A gas box has a rear door that is only a flat sheet of 5052 aluminium, 3 mm thick, 640 mm wide and 874 mm high. Two hinges hold one side and a single latch the other, at mid-height. Foam 3 mm thick round the opening pushes back everywhere, so the corners would bow off their seal. Design a stiffener for the door's inside.

Heights are from the door's lower edge, widths from the opening's middle:

- The opening reaches from 36 to 838 mm and 295 mm to each side.
- The latch, 24 mm across, is centred 270 mm out.
- A door switch hangs down to 818 mm.
- Vents between 69.5 and 110.5 mm, out to 170 mm each side, must stay free.

The door is powder-coated after the stiffener is on, and no fixing may show outside. We make 25 a year.

What the door lacks is depth, so the stiffener is an open tray with 30 mm flanges that point into the box. Its two upright flanges alone have 2 × 1.5 × 30³ / 12 = 6,750 mm⁴, against 640 × 3³ / 12 = 1,440 mm⁴ for the sheet.

It is laser-cut and folded from 1.5 mm 5052, the door's own alloy. So it can be stitch-welded to the door, and the two are coated as one piece. No screw shows outside.

At 500 mm wide it passes the latch with 8 mm to spare. It reaches from 42 to 808 mm, which keeps it 6 mm above the opening's lower edge and 10 mm under the switch.

The middle is cut out to 450 × 716 mm with 10 mm corner radii. The 25 mm rim that remains is enough to weld on, and ends 2.5 mm below the vents.

CAD program (build123d, mm):

```python
"""Gas door frame. The origin is its middle, on the door's inner face and 425 above the door's lower edge; y points up and z into the box."""

from build123d import *

Z = Vector(0, 0, 1)
SIDES = (-1, 1)
CUT = Mode.SUBTRACT
SHEET = 1.5
PANEL_FLANGE = 30
STIFFENER_W, STIFFENER_WEB, STIFFENER_Z = 500, 25, [(727, 1015), (1146, 1912)]  # heights over the floor, where this door's lower edge is at 1104; the second pair is this frame's, the first that of another door


def pad(width, height, radius, place, thickness, mode=Mode.ADD):
    with BuildSketch(Plane(place)) as outline:
        RectangleRounded(width, height, radius)
    extrude(outline.sketch, thickness, mode=mode)


def fold(line, thickness, plane, width):
    """Sheet bent along a middle line, with inside radii of one thickness."""
    points = [Vector(point) for point in line]
    ways = [(b - a).normalized() for a, b in zip(points, points[1:])]
    normals = [Z.cross(way) for way in ways]
    mitres = [normals[0], *((a + b) / (1 + a.dot(b)) for a, b in zip(normals, normals[1:])), normals[-1]]
    right, left = ([point + mitre * side * thickness / 2 for point, mitre in zip(points, mitres)] for side in SIDES)
    with BuildSketch(plane) as section:
        Polygon(*right, *left[::-1], align=None)
        for k in range(1, len(points) - 1):
            inner, outer = (left, right) if ways[k - 1].cross(ways[k]).Z > 0 else (right, left)
            fillet(section.vertices().sort_by_distance(inner[k])[0], thickness)
            fillet(section.vertices().sort_by_distance(outer[k])[0], 2 * thickness)
    extrude(section.sketch, width / 2, both=True)


def tray(width, height):
    """A sheet with its outer face on z = 0 and four flanges folded up; the corners are relieved."""
    for plane, across, along in ((Plane.XZ, width, height), (Plane.YZ, height, width)):
        edge = (across - SHEET) / 2
        fold([(-edge, PANEL_FLANGE), (-edge, SHEET / 2), (edge, SHEET / 2), (edge, PANEL_FLANGE)], SHEET, plane, along - 4 * SHEET - 1)


def door_stiffener(low, high):
    """A folded frame, stitch-welded inside the door, which keeps it flat on its seal."""
    tray(STIFFENER_W, high - low)
    pad(STIFFENER_W - 2 * STIFFENER_WEB, high - low - 2 * STIFFENER_WEB, 10, Pos(), SHEET, CUT)


with BuildPart() as frame:
    door_stiffener(*STIFFENER_Z[1])

result = frame.part
```
